- Ties a ball nut to the tubular rod that it pushes, inside a turning rotor.
- Datum: rear face of a soft ring on the rod, rearward positive; this part holds that ring in place.
- Rod tube: ends at 15, M55 × 1.5 outside behind a thread relief from 0 to 3, 47.6 mm bore. A grease tube inside it, 44.45 mm, ends at 17.
- Ball nut: 49.96 mm outside, 60 mm long, with a 6 mm keyway at mid-length. Its screw is 32 mm.
- Threaded cap behind the nut: M55 × 1.5, 9 mm long, the first 1.5 mm plain.
- Rotor: 65 mm bore, its hub at 95 when the rod is fully in. A guide strip, 15 × 2 mm, rides on this part and runs in that bore.
- Loads: 13.4 kN both ways, 24 N·m, 400 mm/s.
- Greased. 300 a year.

The room is a sleeve only 7.5 mm thick between nut and rotor, and the full pull passes through it. I turn it from 42CrMo4 and bore it from both ends.

The outside is 62.5 mm, 1.25 mm clear of the rotor all round. The thinnest ring is at the thread reliefs, 55.6 mm inside: 13,400 / 640 mm² = 21 MPa.

The front socket is 15 mm deep, and the tube's end tightens against its floor. Between the socket's relief and the tube's, the threads engage for 9 mm. The web behind the socket is 5 mm thick, or 2.5 mm inside a shallow 44.8 mm seat that centres the grease tube. It takes the nut's push, and its 36 mm throat passes the screw. The nut lies in a 50 mm bore, and the cap's thread behind it takes the pull.

An M6 hole at the nut's middle is for a set screw that stands in the keyway and stops it from turning. The groove for the guide strip lies behind that hole and is 15.2 mm wide. The whole is 89 mm long, 6 mm short of the hub.

The part in CadQuery (millimetres):

```python
"""Nut carrier."""

import cadquery as cq

BREAK = 0.3
LEAD_IN = 0.5
RELIEF_W = 3
RELIEF_OVER = 0.6
CARRIER_D, CARRIER_M, CARRIER_SOCKET, CARRIER_WEB, CARRIER_THROAT = 62.5, 55, 15, 5, 36
GUIDE_AT = 57
GUIDE_W = 15
GUIDE_T = 2
GUIDE_D = 64.9
GUIDE_PLAY = 0.1  # at each side
INNER_SEAT_D, INNER_SEAT_L = 44.8, 2.5
CAP_L = 9
NUT_D = 50
NUT_L = 60
NUT_AT = CARRIER_SOCKET + CARRIER_WEB
CARRIER_L = NUT_AT + NUT_L + CAP_L
SET_M = 6


def band(start, end, d):
    """A plain length of a turned profile."""
    return cq.Workplane("YZ", origin=(start, 0, 0)).circle(d / 2).extrude(end - start)


def rim(x, d):
    """Picks the circular edge of diameter d at x."""
    return lambda e: e.geomType() == "CIRCLE" and abs(e.Center().x - x) < 0.01 and abs(e.radius() - d / 2) < 0.01


CAP_RELIEF = NUT_AT + NUT_L - RELIEF_W / 2
CARRIER_RELIEFS = [CARRIER_SOCKET - RELIEF_W, CAP_RELIEF]
SET_AT = NUT_AT + NUT_L / 2

carrier = (
    band(0, CARRIER_L, CARRIER_D)
    .edges("%CIRCLE").chamfer(LEAD_IN)
    .cut(band(0, CARRIER_SOCKET, CARRIER_M))
    .cut(band(CARRIER_SOCKET, CARRIER_SOCKET + INNER_SEAT_L, INNER_SEAT_D))
    .cut(band(CARRIER_SOCKET + INNER_SEAT_L, NUT_AT, CARRIER_THROAT))
    .cut(band(NUT_AT, CAP_RELIEF, NUT_D))
    .cut(band(CAP_RELIEF, CARRIER_L, CARRIER_M))
)
carrier = carrier.edges().filter(rim(0, CARRIER_M)).chamfer(BREAK)
carrier = carrier.edges().filter(rim(CARRIER_SOCKET, INNER_SEAT_D)).chamfer(BREAK)
carrier = carrier.edges().filter(rim(CAP_RELIEF, NUT_D)).chamfer(LEAD_IN)
carrier = carrier.edges().filter(rim(CARRIER_L, CARRIER_M)).chamfer(BREAK)

for start in CARRIER_RELIEFS:
    carrier = carrier.cut(band(start, start + RELIEF_W, CARRIER_M + RELIEF_OVER))

guide_groove = (
    cq.Workplane("YZ", origin=(GUIDE_AT - GUIDE_PLAY, 0, 0))
    .circle(GUIDE_D / 2)
    .circle(GUIDE_D / 2 - GUIDE_T)
    .extrude(GUIDE_W + 2 * GUIDE_PLAY)
)
set_hole = cq.Workplane("XY", origin=(SET_AT, 0, 0)).circle(SET_M / 2).extrude(CARRIER_D)

result = carrier.cut(guide_groove).cut(set_hole)
```
